Under each tray of a two-tray waiter robot, something must tie the left and right side frames together and hold a dish sensor. Two per robot, 400 a year. Positions are from the tray's centre, x across and y along the robot.

- Each frame has a level steel seat that carries the tray. This part lies under both seats.
- Four M5 screws come down through slots in the seats at x = ±203, y = ±12. The tray hooks over their heads.
- At the upper tray the frames' legs hang down beside the part, 451.6 mm apart, with 1.9 mm inside radii at the seats.
- The sensor is 60 x 30 mm, 16 g, stuck on top in the middle.
- The seats take the food's weight; this part keeps the frames from spreading.
- Dishes stand below the upper one, so no loose nuts. Wiped often.

The seats carry the food, so a flat strap is enough to hold the frames at their distance. Laser-cut 5052 aluminium is light, needs no paint against wiping, and is soft enough for press-in steel nuts. Those stay in the strap when a screw is undone over a dish.

The strap is 444 mm long. Between the inside bends of the legs there are 451.6 − 2 × 1.9 = 447.8 mm, so it lies flat against the seats with 1.9 mm to spare at each end.

Its width of 44 mm takes the screws' 24 mm spacing with 10 mm from each hole's centre to the edge, and the 30 mm sensor with 7 mm on either side. Two screws at each end also keep the frames square to the strap.

The four holes are 6.4 mm, for the shanks of the M5 nuts. The sheet is 3.04 mm thick, and the corners are rounded to 5 mm.

CAD program (CadQuery, mm):

```python
"""Cross rail. Ties the side frames under a tray, and carries its dish sensor"""

import cadquery as cq

LIGHT = 3.04
CLINCH = {4: (5.4, 7.9, 2), 5: (6.4, 8.7, 2), 6: (8.7, 11, 4)}  # self-clinching nuts: shank, body, height
TRAY_W = 450
TRAY_WALL = 12
BATTEN_W = 20
PEG_PITCH = 24
PEG_X = TRAY_W / 2 - TRAY_WALL - BATTEN_W / 2
CROSS_RAIL = (444, 44)
SIDES = (-1, 1)


def corners(width, length):
    return [(i * width / 2, j * length / 2) for i in SIDES for j in SIDES]


PEGS = corners(2 * PEG_X, PEG_PITCH)

rail = (
    cq.Workplane("XY")
    .rect(*CROSS_RAIL)
    .extrude(LIGHT)
    .edges("|Z")
    .fillet(5)
    .faces(">Z")
    .workplane(origin=(0, 0, LIGHT))
    .pushPoints(PEGS)
    .hole(CLINCH[5][0])
)

result = rail
```
